Design the mount that joins a right-angle gearbox to the front of a bridge girder. Heights are from the output shaft's axis, which runs parallel to the girder, 72.6 mm in front of it.

- The gearbox foot is 57.6 mm from the axis and has M8 threads at ±45 mm, both ways.
- The girder's flat face runs from 41 to 161 mm above the axis, between rounded corners. Its M12 threads are at ±90 mm across, 60 and 140 mm up.
- The motor adapter is 130 mm square, stands upright on the shaft's centre line and begins 140 mm up.
- Peak output torque is 174 N m; gearbox and motor weigh 19 kg.
- It works indoors; 40 are built a year.

The shaft line leaves exactly 15 mm between girder and gearbox, so that is the thickness. The adapter's back is 65 mm from the axis and would run 7 mm into the plate. A notch 136 mm wide and 34 mm deep in the top edge clears it by 3 mm at each side and 4 mm below. In the notch's 10 mm corners only 0.8 mm is left, so the gearbox is set square to the plate before its M8 screws are tightened.

The gearbox is screwed on from behind, with the M8 heads sunk 9 mm so that the plate can lie flat on the girder. Four 13.5 mm holes then take the M12 from the front, where they can be reached.

The lower screws hang 86 mm below the girder's flat. At peak torque they pull 174 / 0.09 = 1.9 kN together, which bends the 220 mm wide section to 20 MPa. Milled 6061 is ample, and both faces come out parallel.

The part in FreeCAD (millimetres):

```python
"""Gearbox plate, drawn lying on its back: y is the height from the output shaft's axis, z = 0 the face on the girder."""

import FreeCAD as App
import Part
from FreeCAD import Vector

ALU_THIN = 15
CLEARANCE = {5: 5.5, 6: 6.6, 8: 9, 10: 11, 12: 13.5, 16: 17.5, 20: 22}
COUNTERBORE = {6: (11, 7), 8: (15, 9), 10: (18, 11)}
UP = Vector(0, 0, 1)
DOWN = Vector(0, 0, -1)


def row(count, pitch, middle=0):
    return [middle + (k - (count - 1) / 2) * pitch for k in range(count)]


def grid(xs, ys):
    return [(x, y) for x in xs for y in ys]


def corners(wide, deep, x=0, y=0):
    return grid(row(2, wide, x), row(2, deep, y))


def on(z, points):
    return [Vector(x, y, z) for x, y in points]


GEARBOX_PLATE_W, GEARBOX_PLATE_H, GEARBOX_PLATE_DROP, GEARBOX_PLATE_SCREWS = 220, 230, 60, corners(180, 80, y=100)
GEARBOX_NOTCH, GEARBOX_SCREWS = (136, 34), corners(90, 90)
SMALL_R_CORNER = 3
WINDOW_R = 10


def rounded_box(x, y, wide, deep, high, radius):
    box = Part.makeBox(wide, deep, high, Vector(x - wide / 2, y - deep / 2, 0))
    upright = [e for e in box.Edges if e.BoundBox.ZLength > high / 2]
    return box.makeFillet(radius, upright)


def drilled(shape, points, d, depth, facing=UP):
    return shape.cut([Part.makeCylinder(d / 2, depth, p, facing * -1) for p in points])


def counterbored(shape, points, size, depth, facing=UP):
    shape = drilled(shape, points, CLEARANCE[size], depth, facing)
    return drilled(shape, points, *COUNTERBORE[size], facing)


def make_gearbox_plate():
    plate = rounded_box(0, GEARBOX_PLATE_H / 2 - GEARBOX_PLATE_DROP,
                        GEARBOX_PLATE_W, GEARBOX_PLATE_H, ALU_THIN, SMALL_R_CORNER)
    notch = rounded_box(0, GEARBOX_PLATE_H - GEARBOX_PLATE_DROP,
                        GEARBOX_NOTCH[0], 2 * GEARBOX_NOTCH[1], ALU_THIN, WINDOW_R)
    plate = plate.cut(notch)
    plate = drilled(plate, on(ALU_THIN, GEARBOX_PLATE_SCREWS), CLEARANCE[12], ALU_THIN)
    plate = counterbored(plate, on(0, GEARBOX_SCREWS), 8, ALU_THIN, DOWN)
    return plate.removeSplitter()


result = make_gearbox_plate()
Part.show(result)
```
